A barometer's case of 0.6 mm brass must be held to its plastic back cup by three M2 x 5 screws from behind, with nothing showing on the polished, plated front. Design the piece that takes each screw; 9,000 are needed a year. Heights are from the flange's rear edge. The screw stands 69 mm from the case's axis, its tip at 5.5 mm. The cup's brim ends at 2.5 mm. Above it the flange's underside lies at 5.9 mm on the screw's axis and falls outward by 1 in 11; it is straight only between radii of 66 and 72.2 mm, with bends on both sides. The squeezed window gasket pulls on each screw with about 25 N, in salt air.

The flange is too thin to tap and its front must stay clean, so the thread sits in a lug soldered under it before polishing and plating. Free-cutting C360 brass solders well and takes the same plating as the case.

The lug is a length of 6 mm round bar. That fills the straight band of the flange without riding up on either bend. One end is square and stands on the brim. The other is sawn to the flange's slope, about 5 degrees, so that the solder gap is even. The lug is 3.4 mm long on its axis.

The M2 thread goes right through. The screw engages 3 mm of it, over seven pitches, and its tip stays 0.4 mm short of the flange, so it can't dent the front. The solder face is π/4 × (6² - 2²) = 25 mm², so 25 N means 1 MPa. The thread is plugged for plating.

The part in FreeCAD (millimetres):

```python
"""Case lug."""

import FreeCAD as App
import Part
from FreeCAD import Vector

CASE_T = 0.6
FLANGE_R, FLANGE_EDGE_Z, FLANGE_ROOT_Z = 75, 6, 7
COLLAR_R = 64
LUG_R = 69
LUG_D = 6
BRIM_T = 2.5
TAP_D = 2


def under_flange(radius):
    """The sloping underside of the case's flange, for a piece that stands at this radius."""
    root, edge = Vector(COLLAR_R - radius, 0, FLANGE_ROOT_Z), Vector(FLANGE_R - radius, 0, FLANGE_EDGE_Z)
    slope = edge - root
    normal = slope.cross(Vector(0, 1, 0)).normalize()
    return App.Placement(root - normal * CASE_T, App.Rotation(Vector(0, 0, 1), normal))


height = FLANGE_ROOT_Z - BRIM_T
base = Vector(0, 0, BRIM_T)
flange = Part.makeBox(4 * LUG_D, 4 * LUG_D, LUG_D, Vector(-2 * LUG_D, -2 * LUG_D, 0))
flange.Placement = under_flange(LUG_R)

lug = Part.makeCylinder(LUG_D / 2, height, base)
lug = lug.cut(Part.makeCylinder(TAP_D / 2, height, base))
lug = lug.cut(flange)

result = lug
Part.show(result)
```
